This is the deck of a vibrating toy crab; legs, claw arm and motor module all push onto it by hand. Datum: middle plane, on the midline, 25.7 behind the front rim; x left, y rear, mm.
- Eight upright leg blades, 1.7 thick, with slots 1.65 wide and 12 deep. Slot ends: (±30.7,-22.6), (±40.6,-9), (±39.1,8.1), (±30,24.8), pointing 40° and 11° forward, then 13.5° and 36° rearward of sideways. Each lower finger has a 0.5 barb starting 8.9 from the slot's end.
- Claw arm: same slot and barb, upper finger 7 long, at (-19.1,-24.7), heading 22° right of straight ahead.
- Module: keyed spigot Ø12.8, 3.5 long, at (0,-6); key 1.5 wide and 1.4 high to the rear. Ledges inside it, 7.5 above the plate's top, start at x ±13.5, y 0.5, just outside floor windows 2.4 by 6.6. The module stands on a ring Ø31.8 about (0,0.5).
- A small fixed claw at front left.
- Loads: 3 N shaking; a 30 N thumb on either eye, at (±15.5,-39).
- 30,000 a year.

The plate needs guides, snaps and a claw in one piece, so I mould it in acetal, which is strong and still lets the hooks flex. It is 1.7 mm thick, 0.05 mm over the slots, so the blades don't rattle.

A pair of ridges 1.1 mm high on each face, 1.82 mm apart, keeps each blade upright. Notches 0.7 mm deep in the underside take the barbs. A ramp on the rim leads in the arm's short upper finger.

Two hooks, 6 mm wide and 1.6 mm thick, reach over the module's ledges with 0.7 mm barbs. A window under each lets the mould's core form the barb without a slide. A 1.3 mm collar below the plate lengthens the spigot's seat to 3 mm.

The thumb load sets the material and the hooks' holding ramp. I estimate that a plate of PP would bear about 20 N briefly, which misses the 30 N. Its hooks, with the 55° ramp of the other barbs, would give way sooner still. The thumb is 42.3 mm from the middle of the module's ring and tips the module over the ring's edge, 15.9 mm out, so the 24 N of such hooks would let go at 24 × 15.9 / (42.3 - 15.9) = 14 N; 30 N needs 50 N from them.

Acetal is about twice as strong and stiff as PP, and the hooks alone have a holding ramp of 65°, which at a friction of 0.2 holds 1.8 times as much as 55°. I estimate 2 × 20 = 40 N for the plate, and 24 × 2 × 1.8 = 86 N for the hooks, which leaves room for the hook farther from the thumb to pull harder. So both bear the 30 N. As the module goes on, each hook bends 0.6 mm at a height of 7.8 mm, a strain of about 1.5 × 1.6 × 0.6 / 7.8² = 2.4 %, which acetal stands.

The model, in FreeCAD:

```python
"""Body plate."""

import FreeCAD as App
import Part
from FreeCAD import Vector
from math import radians, sin, tan

BLADE = 1.7
BLADE_EDGE = 0.4
GRIP = 0.05  # the spigot's bore is this much under the spigot, against rattle; barbs do the holding
LEAD_IN = 0.3
HOLD_RAMP, ENTRY_RAMP, BARB_LAND = 55, 25, 0.3  # every barb lets go over the steep ramp, well short of locking itself
LEG_CATCH = 8.9
NOTCH_DEEP = 0.7  # depth of the notches that the barbs of legs and claw arm drop into
LEG_FINGER = 12
ARM_FINGER = 7
RIM_LEAD_IN = 0.7  # a ramp on the rim: with its own lead-in, the short upper finger finds it 1 mm low, and the barb drops the arm 0.5
PLATE_RIM = [(0, -25.7), (18, -25), (30, -22.3), (38, -16), (40.8, -7), (39, 8), (30.3, 24),
             (18, 29.3), (0, 31)]  # the rear of the rim
LEG_ROOTS = [(30.7, -22.6, -40), (40.6, -9, -11), (39.1, 8.1, 13.5), (30, 24.8, 36)]  # x, y, heading
ARM_ROOT = (-19.1, -24.7, -112)
RIDGE_W, RIDGE_H, RIDGE_GAP = 0.9, 1.1, BLADE + 0.12
FLAT_CLAW = [(17, -21, 1), (23.4, -33.4, 0.6), (3.5, -36.7, 3), (1.8, -40.4, 0.6), (12, -38.7, 0.5), (12.2, -39.9, 0.5),  # x, y, corner radius
             (2.2, -41.6, 0.6), (5.5, -44.3, 3), (37.5, -38.8, 4.5), (26.5, -19, 1)]
COLLAR_H, COLLAR_WALL = 1.3, 1.3
HOOK_X, HOOK_W, HOOK_T, HOOK_Z, HOOK_BARB = 13.4, 6, 1.6, 7.5, 0.7  # in acetal, two hooks hold the module down with 86 N
HOOK_RAMP = 65  # the hooks' own holding ramp, steeper than HOLD_RAMP: a thumb on an eye needs 50 N from them
HOOK_PLAY, HOOK_WINDOW = 0.1, 1.3
HOOK_LEAD = 0.7
MODULE_Y = 0.5  # behind the plate's origin
DRAFT = 0.6
MOTOR_Y = -6.5
SPIGOT_D = 12.8
KEY_W = 1.5
KEY_H = 1.4


def lean(height, angle):
    return height * tan(radians(angle))


def location(x, y, z, angle):
    return App.Placement(Vector(x, y, z), App.Rotation(Vector(0, 0, 1), angle))


def rounded(corners):
    """Face with the given corners, each as (x, y, radius)."""
    arcs = []
    for i, (x, y, radius) in enumerate(corners):
        point = Vector(x, y, 0)
        x0, y0, _ = corners[i - 1]
        x1, y1, _ = corners[(i + 1) % len(corners)]
        before = (Vector(x0, y0, 0) - point).normalize()
        after = (Vector(x1, y1, 0) - point).normalize()
        half = before.getAngle(after) / 2
        reach = radius / tan(half)
        middle = point + (before + after).normalize() * (radius / sin(half) - radius)
        arcs.append((point + before * reach, middle, point + after * reach))
    edges = []
    for arc, following in zip(arcs, arcs[1:] + arcs[:1]):
        edges.append(Part.Arc(*arc).toShape())
        edges.append(Part.LineSegment(arc[2], following[0]).toShape())
    return Part.Face(Part.Wire(edges))


def slab(points, width):
    """A polygon in x and z, as thick as width, centred on y = 0."""
    outline = [Vector(x, -width / 2, z) for x, z in points]
    return Part.Face(Part.makePolygon(outline + outline[:1])).extrude(Vector(0, width, 0))


def rims(part):
    """The edges of the top and the bottom face."""
    return [e for e in part.Edges if abs(abs(e.CenterOfMass.z) - BLADE / 2) < 1e-3]


def barb(start, height, hold=HOLD_RAMP):
    """Corners of a barb, as (along its arm, off its arm): holding ramp, land, entry ramp."""
    crest = start + lean(height, 90 - hold)
    return [(start, 0), (crest, height), (crest + BARB_LAND, height), (crest + BARB_LAND + lean(height, 90 - ENTRY_RAMP), 0)]


def notch(start):
    """The notch in the plate's lower face, along -x, that a blade's barb drops into."""
    return slab([(-along, off - BLADE / 2) for along, off in barb(start, NOTCH_DEEP)], RIDGE_GAP)


def keyed(radius, key_width, key_reach, bottom, height):
    """A cylinder with a key towards +y, on the axis of the module's spigot."""
    y = MODULE_Y + MOTOR_Y
    key = Part.makeBox(key_width, key_reach, height, Vector(-key_width / 2, y, bottom))
    return Part.makeCylinder(radius, height, Vector(0, y, bottom)).fuse(key).removeSplitter()


def root_places():
    """Where each leg stands on the rim: left and right in turn, from the front."""
    return [location(side * x, y, 0, 90 + side * (heading - 90)) for x, y, heading in LEG_ROOTS for side in (1, -1)]


ARM_PLACE = location(ARM_ROOT[0], ARM_ROOT[1], 0, ARM_ROOT[2])


def hook(window=False):
    """The hook at +x, standing on the plate's top face; or the room under its barb, down through the plate."""
    start = HOOK_Z - lean(HOOK_PLAY, 90 - HOOK_RAMP)
    tooth = [(HOOK_X + off, along) for along, off in barb(start, HOOK_BARB, HOOK_RAMP)]
    top, foot = tooth[-1][1] + lean(HOOK_LEAD, 90 - ENTRY_RAMP), HOOK_X - lean(start + BLADE, DRAFT)
    if window:
        arm = slab([(foot, -BLADE), (foot + HOOK_WINDOW, -BLADE), tooth[1], tooth[0]], 2 * HOOK_W)
    else:
        back = foot - HOOK_T
        arm = slab([(back - 1, -BLADE), (foot, -BLADE), *tooth[:-1], (HOOK_X - HOOK_LEAD, top),
                    (back + lean(top, 2), top), (back, 0), (back - 1, 0)], 2 * HOOK_W)
        arm = arm.makeFillet(0.6, [e for e in arm.Edges if e.CenterOfMass.distanceToPoint(Vector(back, 0, 0)) < 0.01])
    # both sides of the hook have draft
    height = top + 2 * BLADE
    low, high = HOOK_W / 2, HOOK_W / 2 - lean(height, DRAFT)
    sides = Part.makePolygon([Vector(0, -low, -BLADE), Vector(0, low, -BLADE), Vector(0, high, height - BLADE),
                              Vector(0, -high, height - BLADE), Vector(0, -low, -BLADE)])
    return arm.common(Part.Face(sides).extrude(Vector(2 * HOOK_X, 0, 0)))


HOOKS = [location(0, MODULE_Y, BLADE / 2, angle) for angle in (0, 180)]

seats = [(place, LEG_FINGER) for place in root_places()] + [(ARM_PLACE, ARM_FINGER)]

claw = rounded(FLAT_CLAW).extrude(Vector(0, 0, BLADE))
claw.translate(Vector(0, 0, -BLADE / 2))
claw = claw.makeFillet(BLADE_EDGE, rims(claw))

rim = Part.BSplineCurve()
rim.interpolate(Points=[Vector(x, y, 0) for x, y in PLATE_RIM] + [Vector(-x, y, 0) for x, y in PLATE_RIM[-2:0:-1]],
                PeriodicFlag=True)
# two edges, parted at the front and under a leg, so that no face closes on itself
parting = rim.parameter(Vector(*PLATE_RIM[2], 0))
outline = Part.Wire([rim.toShape(rim.FirstParameter, parting), rim.toShape(parting, rim.LastParameter)])
plate = Part.Face(outline).extrude(Vector(0, 0, BLADE))
plate.translate(Vector(0, 0, -BLADE / 2))
plate = plate.makeFillet(BLADE_EDGE, rims(plate))
plate = plate.fuse(claw)

for place, length in seats:  # a pair of ridges on each face steadies each blade
    pitch = RIDGE_GAP + RIDGE_W
    ridges = Part.makeBox(length / 2, pitch, BLADE, Vector(-length / 2, -pitch / 2, -BLADE / 2))
    for y in (-pitch / 2, pitch / 2):
        ridge = Part.makeBox(length, RIDGE_W, BLADE + 2 * RIDGE_H, Vector(-length, y - RIDGE_W / 2, -BLADE / 2 - RIDGE_H))
        ridge = ridge.makeFillet(0.3, [e for e in ridge.Edges if e.Length > length - 0.01])
        ridges = ridges.fuse(ridge)
    room = Part.makeBox(4, RIDGE_GAP, 2 * BLADE, Vector(0, -RIDGE_GAP / 2, -BLADE))
    plate = plate.fuse(ridges.removeSplitter().transformed(place.toMatrix()))
    plate = plate.cut(room.transformed(place.toMatrix()))
    plate = plate.cut(notch(LEG_CATCH).transformed(place.toMatrix()))

# the ramp for the claw arm, between its ridges
ramp = slab([(-2 * RIM_LEAD_IN, BLADE / 2), (0, BLADE / 2 - RIM_LEAD_IN), (0, BLADE / 2)], RIDGE_GAP)
plate = plate.cut(ramp.transformed(ARM_PLACE.toMatrix()))

for place in HOOKS:
    plate = plate.fuse(hook().transformed(place.toMatrix()))
for place in HOOKS:
    plate = plate.cut(hook(window=True).transformed(place.toMatrix()))

# collar for the module's spigot
plate = plate.fuse(keyed(SPIGOT_D / 2 + COLLAR_WALL, KEY_W + 2 * COLLAR_WALL, SPIGOT_D / 2 + KEY_H + COLLAR_WALL,
                         -BLADE / 2 - COLLAR_H, COLLAR_H))
plate = plate.cut(keyed((SPIGOT_D - GRIP) / 2, KEY_W + 2 * GRIP, SPIGOT_D / 2 + KEY_H + 2 * GRIP,
                        -2 * BLADE, 4 * BLADE))
plate = plate.cut(Part.makeCone(SPIGOT_D / 2 - GRIP, SPIGOT_D / 2 + LEAD_IN, LEAD_IN + GRIP,
                                Vector(0, MODULE_Y + MOTOR_Y, BLADE / 2 - LEAD_IN - GRIP)))

result = plate.removeSplitter()
Part.show(result)
```
